The robot carries its wire spool on a welded steel stand, and this is where the stand meets the turret. The turret offers an upright milled pad, about 88 mm wide and 72 mm high, with four M8 threads on a rectangle 62 mm wide and 50 mm high about its centre. A square tube, 38.1 mm, is welded on at the same centre, square to the pad and turned 23° about its own axis.

Stand and full spool weigh about 20 kg. Their centre lies some 380 mm out from the pad and 330 mm to one side, and the whole swings with the turret. The stand must unbolt with an ordinary hexagon key. It is painted after welding. 300 a year.

The weight bends the joint with 20 × 9.81 × 0.38 ≈ 75 N m and twists it with about 65 N m. Over the 50 mm between the screw rows, the bending pulls each upper M8 with roughly 750 N, which is little for that size.

So a flat plate will do, laser-cut from 7.94 mm S235, which welds well to the tube and stays flat enough to bolt down. At 84 × 72 mm it stays on the pad and leaves 6.5 mm of metal outside each hole. With the tube turned 23°, every screw head is still at least 9 mm clear of it, enough for the weld and a key. The four holes are 9 mm, and a 12 mm hole lies in the middle, inside the tube. The edges are tumbled, since hands meet them and paint thins on sharp corners.

CAD program (CadQuery, mm):

```python
"""Spool foot."""

import cadquery as cq

CLEAR = {3: 3.4, 4: 4.5, 5: 5.5, 6: 6.6, 8: 9, 10: 11, 12: 13.5, 16: 17.5, 20: 22}
SPOOL_FOOT_SIZE = (84, 72)
SPOOL_FOOT_HOLES = (62, 50)
SPOOL_FOOT_T = 7.94

result = (
    cq.Workplane("XY")
    .rect(*SPOOL_FOOT_SIZE)
    .extrude(SPOOL_FOOT_T)
    .edges("|Z")
    .fillet(8)
    .faces(">Z")
    .workplane(origin=(0, 0, SPOOL_FOOT_T))
    .rarray(*SPOOL_FOOT_HOLES, 2, 2)
    .hole(CLEAR[8])
    .faces(">Z")
    .workplane(origin=(0, 0, SPOOL_FOOT_T))
    .hole(12)
)
```
